Glass flasks rest directly on this part, and a heating wire lies behind it. Heights are from the lowest point of the flask's seat.

- Flask bulbs are 279 mm, at most 285 mm, and weigh 120 N full. They are set down and lifted out from above and mustn't be scratched.
- The wire, in a 2 mm glass braid, makes 31 turns at 6.5 mm pitch up the seat. This part must hold each turn in place. Its face reaches 450 °C, and its back, which lies on the braid, 500 °C.
- Outside lies a stiff bowl with a padded rim: top at 163.5 mm, 342 mm across, narrowing to 337 mm at 148 mm. This part must stay on that rim.
- On assembly it passes, with the bowl, through a 350 mm opening.
- Spilt liquid should soak through and drain below.

We need 1,000 a year.

Soft, porous and good for 500 °C points to knitted yarn of alkali-free glass, which serves to about 550 °C. It is 1.5 mm thick and shaped over a form, so its seat must open toward the mouth.

The seat is a sphere of 142.5 mm radius for the largest bulb. At 80° from the bottom it runs into a cone that opens by 10°, so bulbs enter and leave freely.

Ring-shaped ribs follow each other at 6.5 mm, the pitch of the wire. Each stands out 0.8 mm at the back, and 31 of them mark the lines on which the turns are sewn.

Lines of stitches cross the ribs and tie them together. There are 160 near the rim, but only 40 start low down: at the fifth rib the circumference is about 200 mm, and 160 lines 2 mm wide wouldn't fit.

At the top the knit rounds over the rim and hangs down as a hem to a cord line 17 mm below the brim. Tied there, it can't slip up over the wider rim. The hem's edge is 348 mm across and clears the opening.

The model, in build123d:

```python
"""Nest, mouth up. The lowest point of the flask's seat lies at z = 135."""

from math import cos, radians, sin, tan
from build123d import *

HEIGHT = 310
LIP = 10
SEAT_R, DEPTH, FLARE = 142.5, 175, 10
SEAT_Z = HEIGHT - DEPTH + SEAT_R
SEAT_ARC = SEAT_R * radians(90 - FLARE)
RIB_PITCH, RIB_H, RIB_BACK, FINE_RIB, RIBS, KNIT, SHOULDER, SHOULDER_R = 6.5, 1.2, 0.8, 0.4, 37, 1.5, 7, 154.5
RIB_SHAPE = [(0.15, 0), (0.5, 1), (0.85, 0)]  # shares of pitch and height
GORES, STITCH_W, STITCH_DEPTH, STITCH_ROWS = 40, 2, 0.55, (18, 5, 18, 10)  # the rib at which each line of stitches in a gore begins
BRIM_Z = HEIGHT - LIP
HEM, HEM_CORNER, HEM_EDGE, DRAW_CORD = 17, 4, 174, 2  # the hem is tied under the bowl's flared rim
SLEEVE = 2
LINER = 6
BOWL_WALL = 12
WIRE_DEPTH = RIB_BACK + KNIT + SLEEVE / 2
LINER_DEPTH = WIRE_DEPTH + SLEEVE / 2
BOWL_DEPTH = LINER_DEPTH + LINER
BOWL_BACK = BOWL_DEPTH + BOWL_WALL


def seat(run, depth=0):
    """Radius and height at a run up the nest from its lowest point, and a depth behind its face."""
    slope, straight = min(run, SEAT_ARC) / SEAT_R, max(run - SEAT_ARC, 0)
    return ((SEAT_R + depth) * sin(slope) + straight * cos(slope), SEAT_Z - (SEAT_R + depth) * cos(slope) + straight * sin(slope))


def flare(depth, z):
    """Radius and height on the nest's flare, at a depth behind its face."""
    return (SEAT_R + depth) / cos(radians(FLARE)) + (z - SEAT_Z) * tan(radians(FLARE)), z


CORD_AT = flare(BOWL_BACK + KNIT + DRAW_CORD / 2, BRIM_Z - HEM)


def nest_face(depth, rib=RIB_H, fine=FINE_RIB):
    """Points of the ribbed knit, at a depth behind its face, from the axis over the finely ribbed shoulder to the hem's edge."""
    ribs = [seat((k + along) * RIB_PITCH, depth + deep * rib) for k in range(RIBS) for along, deep in RIB_SHAPE]
    bends = [((SHOULDER_R, BRIM_Z - SHOULDER), SHOULDER - depth - k % 2 * fine, a) for k, a in enumerate(range(180, 89, -15))]
    bends += [(flare(BOWL_BACK + KNIT - HEM_CORNER, BRIM_Z - HEM_CORNER), HEM_CORNER - depth, a) for a in range(90, -FLARE - 1, -25)]
    bends += [(CORD_AT, DRAW_CORD / 2 + depth, a) for a in range(180 - FLARE, 271, 25)]
    rim = [(r + reach * cos(radians(a)), z + reach * sin(radians(a))) for (r, z), reach, a in bends]
    return [seat(0, depth), *ribs, *rim, (HEM_EDGE, rim[-1][1])]


outline = nest_face(KNIT, RIB_BACK, 0) + nest_face(0)[::-1]
mode = Mode.ADD

with BuildPart() as gore:
    with BuildSketch(Plane.XZ):
        Polygon(*outline, align=None)
    revolve(revolution_arc=360 / GORES)
    for k, first in enumerate(STITCH_ROWS):
        runs = [rib * RIB_PITCH for rib in range(first, RIBS + 1)]
        with BuildSketch(Plane.XZ.rotated((0, 0, (k + 0.5) * 360 / GORES / len(STITCH_ROWS)))):
            Polygon(*[seat(run, (RIB_H + KNIT) / 2) for run in runs], *[seat(run, STITCH_DEPTH) for run in runs[::-1]], align=None)
        extrude(amount=STITCH_W / 2, both=True, mode=mode)
sides = gore.faces().filter_by(lambda face: face.geom_type == GeomType.PLANE and abs(face.normal_at().Z) < 0.01).sort_by(SortBy.AREA)[-2:]
skin = Shell(gore.faces() - sides)

result = Solid(Shell([face for place in PolarLocations(0, GORES) for face in (place * skin).faces()]))
```
